This is the front half of a two-wheeled toy robot's base, 100,000 a year; with the rear half, which it meets at y = 0, it holds both wheel drives and carries the torso. From the axle's middle, its neighbours are four 2.6 mm screws from behind (x ±14, z 29.2; x ±12.2, z −20.5); two gearboxes with 11 mm round bosses on the axle beyond x ±31.5 and 1.5 mm plates at x ±17.5 to ±19, whose 10 mm wide tabs reach z 26.6 and −17.1; the torso's 2.2 mm floor, its underside rising 1.5 degrees to front and rear from z 48 at the seam, with an opening 22.3 mm deep, 34.1 to 35.3 wide; and a charger board 1.2 mm thick, ending at x 22.8, y −18.5, z −20.3, which the plug pushes forward. Each drive reacts 0.15 N·m, a push on the head puts 2.6 N·m into the waist, which may not rock, and the wheels begin at x ±34.8.

The shell must locate two drives and hold the torso without play, and it is the robot's visible front. At this volume I mould it in ABS, 2 mm thick, drawn forward.

Every seat is cut half into the seam, so the gearboxes are simply laid in. Notched shelves take their tabs: 0.15 N·m over about 40 mm is under 4 N. The bosses sit in 11.2 mm seats.

The waist ends in a throat with a lip. The torso's floor is wedged between lip and waist top, 0.04 mm tight at each. About the waist's ridge, 12.8 mm away, the 2.6 N·m puts 200 N on a lip 37 mm wide, 1.7 mm thick and 1.8 mm proud: about 20 MPa.

Screw bosses end at the seam, where the rear shell centres on them, and are cored deep to keep their roots thin. The lower two are cored 25 mm deep, which leaves 2 mm behind the apron: 22 mm cores would leave 4.7 mm of solid plastic there, which can sink in plain view. A forked rib stops the charger board. Lamps, collar and badge ring are relief in the skin.

The part in build123d (millimetres):

```python
"""Base front."""

import math
from collections import namedtuple
from functools import cache
from build123d import *

X, Y, Z = Vector(1, 0, 0), Vector(0, 1, 0), Vector(0, 0, 1)
LEFT = 1
RIGHT = -1
FRONT = -1
BACK = 1
TOP = 1
BOTTOM = -1
SIDES = (LEFT, RIGHT)
STANDING = (Align.CENTER, Align.CENTER, Align.MIN)
ADD, CUT, KEEP = Mode.ADD, Mode.SUBTRACT, Mode.INTERSECT
AXLE_Z = 40
TORSO_Z = 88
WALL, BODY_WALL, THIN, RIB = 2.0, 2.2, 1.5, 1.1
DRAFT, SKIN_DRAFT, SHUT_OFF = 0.6, 1.5, 3
LEAN = math.tan(math.radians(SKIN_DRAFT))
PLAY = 0.15
NIP = 0.04
Screw = namedtuple("Screw", "d long head high pilot clear well boss")
LARGE = Screw(2.6, 10, 4.9, 2.2, 2.1, 2.9, 5.5, 5.2)
DRUM_R, DRUM_SHIFT, BASE_HALF, BASE_EDGE = 37, 0.6, 34.3, 2.4
KEEL_Z, SKIRT, SKIRT_SLOPE, BILGE_Z = -31.3, (26.3, -24), 0.42, -25
APRON, APRON_SLOPE, CHEEK_SLOPE = (10.5, -35.3, -7.5), 0.545, (0.21, 0.446)
WAIST_HALF, WAIST_DEEP, WAIST_EASE = 21.2, {FRONT: 19.3, BACK: 18.6}, {FRONT: (14, 19), BACK: (9, 11)}
WAIST_TOP = TORSO_Z - AXLE_Z
THROAT, THROAT_FLANGE = (17, 11), (18.7, 12.8, 1.7)  # the waist's hold in the torso, half sizes
LAMP, LAMP_BOW, LAMP_PROUD, LAMP_GROOVE = [(30.6, 23.8), (30.6, 6), (15, 0)], (20.2, 14.6), 0.5, (0.6, 0.35)  # dummy headlamps, unlit
APRON_PANEL, APRON_SUNK = [(17.3, -23.6, 0.4), (9.6, -8.4, 2)], 0.4
COLLAR_TIP, COLLAR_LOW, PATCH, PATCH_PROUD = (16.5, 34), 25.8, [(12, 34), (8.2, 41.8)], 0.3
COLLAR_AXIS, COLLAR_R = (-11.5, 21.6), (14.7, 12.6)
BADGE_Z, BADGE, BADGE_RIM = 16.3, (10.2, 6.7), (0.8, 0.4)
STEP_X, STEP_Z, STEP_Y = (18.4, 26), (-23, -19.4), -27.4
BASE_SCREWS = [(s * x, z) for x, z in ((14, 29.2), (12.2, -20.5)) for s in SIDES]
JACK_AT = Vector(27, 24.8, -20.3)
JACK_AXIS = 3.6
CHARGER_BOARD = (9.6, 42, 1.2)
CHARGER_END = 23.5
GEARBOX_X = 17.5
BUSH_BOSS = 11
CASE = [(14, -13.5, 4), (14, 23, 4), (-23.5, 23, 4.5), (-29.2, 13, 3), (-29.2, -5.5, 3), (-20, -13.5, 3)]
CASE_TAB = (10, 3.6)


def rounds(points, way, d, length, draft=0.0, mode=ADD):
    """Round posts or holes from each point along way; they widen by the draft."""
    with Locations(*[Plane(Vector(p), z_dir=way).location for p in points]):
        if draft:
            Cone(d / 2, d / 2 + length * math.tan(math.radians(draft)), length, align=STANDING, mode=mode)
        else:
            Cylinder(d / 2, length, align=STANDING, mode=mode)


def block(x, y, z, pull="y", draft=DRAFT):
    """A rib or pocket between these bounds; along the pull they are (tip, root), and it widens toward the root."""
    spans, k = [x, y, z], "xyz".index(pull)
    (a0, a1), (b0, b1) = (sorted(spans[(k + i) % 3]) for i in (1, 2))
    ends = []
    for at in spans[k]:
        g = abs(at - spans[k][0]) * math.tan(math.radians(draft))
        corners = [(at, a0 - g, b0 - g), (at, a1 + g, b0 - g), (at, a1 + g, b1 + g), (at, a0 - g, b1 + g)]
        ends.append(Wire.make_polygon([c[-k:] + c[:-k] for c in corners]))
    return Solid.make_loft(ends, ruled=True)


def about(middle, size):
    return middle - size / 2, middle + size / 2


def pilots(points, way, screw, depth):
    """Pilot holes with a lead-in; a long boss is cored on below its screw."""
    rounds(points, way, screw.pilot, depth, -DRAFT, CUT)
    rounds(points, way, screw.d + 0.1, 0.5, -30, CUT)


def outline(corners, both=True, grow=0.0):
    """A sketch through corners (x, y, radius); both: they are one side of it."""
    corners = [*corners, *[(-c[0], *c[1:]) for c in corners[::-1] if both]]
    with BuildSketch() as sketch:
        Polygon(*[c[:2] for c in corners], align=None)
        if grow:
            offset(amount=grow, kind=Kind.INTERSECTION)
        for x, y, r in (c for c in corners if len(c) > 2 and c[2] and c[2] + grow > 0.1):
            fillet(sketch.vertices().sort_by_distance((x, y, 0))[0], r + grow)
    return sketch.sketch


def layer(sketch, plane, deep, over=None, under=None):
    """What the sketch covers between two skins."""
    with BuildPart() as cut:
        extrude(plane * sketch, deep, dir=plane.z_dir)
        if over:
            add(over, mode=KEEP)
        if under:
            add(under, mode=CUT)
    return cut.part


def eased(corners):
    """A closed section through corners (point, ease); each is blended over its ease, one length or (before, after)."""
    edges, ends = [], []
    for k, (p, ease) in enumerate(corners):
        a, b = ease if isinstance(ease, tuple) else (ease, ease)
        p, before, after = Vector(p), Vector(corners[k - 1][0]), Vector(corners[(k + 1) % len(corners)][0])
        ends.append((p + (before - p).normalized() * a, p, p + (after - p).normalized() * b))
    for k, (a, p, b) in enumerate(ends):
        if (a - p).length:
            edges.append(Edge.make_bezier(a, p, b))
        edges.append(Edge.make_line(b, ends[(k + 1) % len(ends)][0]))
    return Wire(edges)


def drum(wall=0.0, side=FRONT):
    return Solid.make_cylinder(DRUM_R - wall, 80, Plane((-40, -side * DRUM_SHIFT, 0), z_dir=X, x_dir=-side * Y))


def waist(side, wall=0.0):
    half, deep, ease = WAIST_HALF - wall, WAIST_DEEP[side] - wall, tuple(e - wall * 0.6 for e in WAIST_EASE[side])
    corners = [((half, -side * 2), 0), ((half - deep * LEAN, side * deep), ease), ((deep * LEAN - half, side * deep), ease[::-1]), ((-half, -side * 2), 0)]
    with BuildPart() as column:
        extrude(Face(eased([((*p, DRUM_R / 2), e) for p, e in corners])), DRUM_R, dir=Z)
        split(bisect_by=Plane((0, 0, WAIST_TOP + NIP - wall), z_dir=(0, side * math.tan(math.radians(DRAFT)), 1)), keep=Keep.BOTTOM)
    return column.part


@cache
def base_half(side, wall=0.0):
    """The drum and waist before or behind their seam, less a wall."""
    flats = [((0, 0, KEEL_Z), (0, side * 2 * LEAN, -1)), *(((s * BASE_HALF, 0, BILGE_Z), (s / 2, side * 2 * LEAN, -1)) for s in SIDES)]
    if side == BACK:
        flats += [((0, *SKIRT), (0, 1, -SKIRT_SLOPE))]
    else:
        flats += [(APRON, (0, -1, -APRON_SLOPE)), *(((s * APRON[0], *APRON[1:]), (s * CHEEK_SLOPE[0], -1, -CHEEK_SLOPE[1])) for s in SIDES)]
    with BuildPart() as half:
        add(drum(wall, side))
        for s in SIDES:
            split(bisect_by=Plane((s * (BASE_HALF - wall), 0, 0), z_dir=(s, side * LEAN * 0.7, 0)), keep=Keep.BOTTOM)
        fillet(half.edges().filter_by(GeomType.ELLIPSE), BASE_EDGE - wall * 0.8)
        for point, normal in flats:
            split(bisect_by=Plane(point, z_dir=normal).offset(-wall), keep=Keep.BOTTOM)
        add(waist(side, wall * 1.1))
        split(bisect_by=Plane((0, -side * bool(wall), 0), z_dir=side * Y))
    return half.part


BASE_POSTS = [(x, 0, z) for x, z in BASE_SCREWS]
CASE_LOW, CASE_HIGH = min(c[1] for c in CASE), max(c[1] for c in CASE)
NOSE = Plane.XZ.offset(8)  # sketches on it are extruded forward through the drum
CHARGER_X = (JACK_AT.X - JACK_AXIS - CHARGER_BOARD[2], JACK_AT.X - JACK_AXIS)  # the board's two faces
CHARGER_SLOT = about(sum(CHARGER_X) / 2, CHARGER_BOARD[2] + 2 * PLAY)


def base_ribs(side):
    """In a base half's room: notched shelves for the gearboxes' tabs."""
    y = (-side, side * 40)
    for s in SIDES:
        for k, z in ((TOP, CASE_HIGH + 0.4), (BOTTOM, CASE_LOW - 0.4)):
            add(block((s * (GEARBOX_X - 1.9), s * 40), y, (z, z + k * RIB)), mode=CUT)
            add(block((s * (GEARBOX_X - 0.1), s * (GEARBOX_X + THIN + 0.1)), (side * (CASE_TAB[0] / 2 + 0.1), -side * 0.9), (z - k, z + k * (RIB + 0.5)), draft=0))


def base_seats():
    """The seats of the gearboxes' bosses, half in each shell."""
    with BuildPart() as seats:
        for s in SIDES:
            rounds([(s * (BASE_HALF - 4), 0, 0)], s * X, BUSH_BOSS + 0.2, 6)
    return seats.part


def base_shell(side, room, *relief):
    """The torso's screws wedge its floor between the waist's ridge and the lips of the throat's flange, so the inertial sensor can't rock on the drives."""
    floor = WAIST_TOP + BODY_WALL + LEAN * THROAT_FLANGE[1] - NIP  # the underside of the lips
    with BuildPart() as shell:
        add([base_half(side), *relief])
        add(block(about(0, 2 * THROAT[0] - 0.2), (side * THROAT[1], 0), (WAIST_TOP - 1, floor + 0.5), draft=SHUT_OFF))
        add(block(about(0, 2 * THROAT_FLANGE[0]), (side * THROAT_FLANGE[1], 0), (floor, floor + THROAT_FLANGE[2])))
        add(room, mode=CUT)
        add(block(about(0, 2 * (THROAT[0] - 4)), (side * (THROAT[1] - WALL), -side), (WAIST_TOP - WALL - 1, floor + 4), draft=SHUT_OFF), mode=CUT)
        add(base_seats(), mode=CUT)
    return shell.part


def lamp_outline(hand, grow=0.0):
    with BuildSketch() as sketch:
        with BuildLine():
            Polyline(*[(hand * x, z) for x, z in LAMP])
            ThreePointArc(*[(hand * x, z) for x, z in (LAMP[-1], LAMP_BOW, LAMP[0])])
        make_face()
        for (x, z), r in zip(LAMP, (0.8, 4, 0.8)):
            fillet(sketch.vertices().sort_by_distance((hand * x, z, 0))[0], r)
        if grow:
            offset(amount=grow)
    return sketch.sketch


def collar_outline(grow=0.0):
    with BuildSketch() as sketch:
        with BuildLine():
            tips = [(s * COLLAR_TIP[0], COLLAR_TIP[1]) for s in (RIGHT, LEFT)]
            ThreePointArc(tips[0], (0, COLLAR_LOW), tips[1])
            Polyline(tips[1], *PATCH, *[(-x, z) for x, z in PATCH[::-1]], tips[0])
        make_face()
        fillet(sketch.vertices().filter_by(lambda v: abs(v.X) != PATCH[0][0]), 0.6)
        if grow:
            offset(amount=grow)
    return sketch.sketch


def collar_bulge(wall=0.0):
    """The collar that swells between drum and waist, less a wall."""
    tip, middle, end = COLLAR_TIP[0] + 1, COLLAR_R[0] - wall, COLLAR_R[1] - wall
    with BuildPart() as dome:
        with BuildSketch(Plane((0, *COLLAR_AXIS))):
            with BuildLine():
                ThreePointArc((-tip, end), (0, middle), (tip, end))
                Polyline((tip, end), (tip, 0), (-tip, 0), (-tip, end))
            make_face()
        revolve(axis=Axis((0, *COLLAR_AXIS), X))
        if not wall:
            add([waist(FRONT, -PATCH_PROUD), drum(-PATCH_PROUD)])
    return layer(collar_outline(-wall / 2), NOSE, 32, dome.part)


def lamp(hand):
    with BuildPart() as pillow:
        add(layer(lamp_outline(hand), NOSE, 32, drum(-LAMP_PROUD), drum(WALL / 2)))
        fillet(pillow.faces().filter_by(lambda face: face.geom_type == GeomType.CYLINDER and face.area > 100).sort_by(Axis.Y)[0].edges(), LAMP_PROUD)
    return pillow.part


stop_y = CHARGER_END - CHARGER_BOARD[1] - 0.1
with BuildPart() as room:
    add([base_half(FRONT, WALL), collar_bulge(WALL)])
    base_ribs(FRONT)
    rounds([Vector(p) + Y for p in BASE_POSTS], -Y, LARGE.boss, 36, DRAFT, CUT)
    with BuildPart(mode=CUT):  # a forked rib holds the charger board's end against the push of the plug
        add(block((CHARGER_SLOT[0] - THIN, CHARGER_SLOT[1] + THIN), (stop_y + 1.5, -36), about(JACK_AT.Z, THIN)))
        add(block(CHARGER_SLOT, (stop_y, stop_y + 2), about(JACK_AT.Z, 2 * THIN), draft=12), mode=CUT)
with BuildSketch() as badge:
    with Locations((0, BADGE_Z)):
        Ellipse(*BADGE)
        Ellipse(BADGE[0] - BADGE_RIM[0], BADGE[1] - BADGE_RIM[0], mode=CUT)
with BuildPart() as recess:
    extrude(NOSE * outline(APRON_PANEL), 32, dir=-Y)
    split(bisect_by=Plane(APRON, z_dir=(0, -1, -APRON_SLOPE)).offset(-APRON_SUNK))
with BuildPart() as shell:
    add(base_shell(FRONT, room.part, collar_bulge()))
    for s in SIDES:
        add(block([s * x for x in STEP_X], (STEP_Y, STEP_Y + 3.4), STEP_Z, draft=4))
        add(layer(lamp_outline(s, LAMP_GROOVE[0]), NOSE, 32, under=drum(LAMP_GROOVE[1])), mode=CUT)
        add(lamp(s))
    add(layer(badge.sketch, NOSE, 32, under=drum(BADGE_RIM[1])), mode=CUT)
    add(recess.part, mode=CUT)
    pilots(BASE_POSTS[:2], -Y, LARGE, 16)
    pilots(BASE_POSTS[2:], -Y, LARGE, 25)  # leaves 2 mm behind the apron, against sink marks

result = shell.part
```
